A guitarist standing over the pedal must see at a glance whether the effect is on. This is the light that shows it. Datum: the upper side of the circuit board, z up.

The board is 1.6 mm thick and has two 1 mm holes, 2.54 mm apart. An 8 mm tall spacer, 5 mm across, stands on it and carries the light. The housing's metal top runs from z 11.5 to 13.5 with a 5.4 mm hole, and the faceplate from there to z 15.5 with a 6 mm hole. The light goes in from below together with the board, and it must not be possible to pull it out from above.

A few milliamps are available. Dry indoor use, 3,000 a year.

A 5 mm LED runs on a few milliamps and passes the 5.4 mm hole with 0.2 mm all round. I buy the white diffused type, since a clear lens throws a narrow beam that a standing player may miss.

It is 8.6 mm tall, so on its spacer it reaches z 16.6 and its domed end stands 1.1 mm above the faceplate, visible from the side too.

The collar at its base is 5.8 mm across, wider than the hole in the metal, so it can't be drawn out from above. Its top is 2.5 mm below the metal, and the housing never presses on it.

The leads have to be the long kind: 8 mm of spacer, 1.6 mm of board and 1.2 mm for the solder make 10.8 mm. They are 0.7 mm across and fit the 1 mm holes.

The model, in CadQuery:

```python
"""LED. Here z 0 is the underside of its collar, 8 mm above the board's upper side."""

import cadquery as cq

BODY_H = 27
LID_H = 4
WALL = 2
FOOT_H = 2
POT_THREAD = (7, 0.75, 6.5)
POT_H = 9
PIN_PITCH = 2.54
PIN_D = 0.7
LAMP_D, LAMP_H = 5, 8.6
SPACER_H = 8
POT_LOCK = (POT_THREAD, 12, 0.5)
BOARD_T = 1.6
BOARD_GAP = 2
LEAD_OUT = 1.2
SEAM = FOOT_H + LID_H
TOP = SEAM + BODY_H
CEILING = TOP - WALL
POT_Z = CEILING - POT_LOCK[2]
BOARD_Z = POT_Z - POT_H - BOARD_GAP - BOARD_T
LAMP_Z = BOARD_Z + BOARD_T + SPACER_H

lamp = (
    cq.Workplane("XY")
    .circle(LAMP_D / 2)
    .extrude(LAMP_H)
    .faces(">Z")
    .edges()
    .fillet(LAMP_D / 2 - 0.1)
)
lamp = lamp.union(cq.Workplane("XY").circle(2.9).extrude(1))
leads = (
    cq.Workplane("XY")
    .rarray(PIN_PITCH, 1, 2, 1)
    .circle(PIN_D / 2)
    .extrude(-(LAMP_Z - BOARD_Z + LEAD_OUT))
)

result = lamp.union(leads)
```
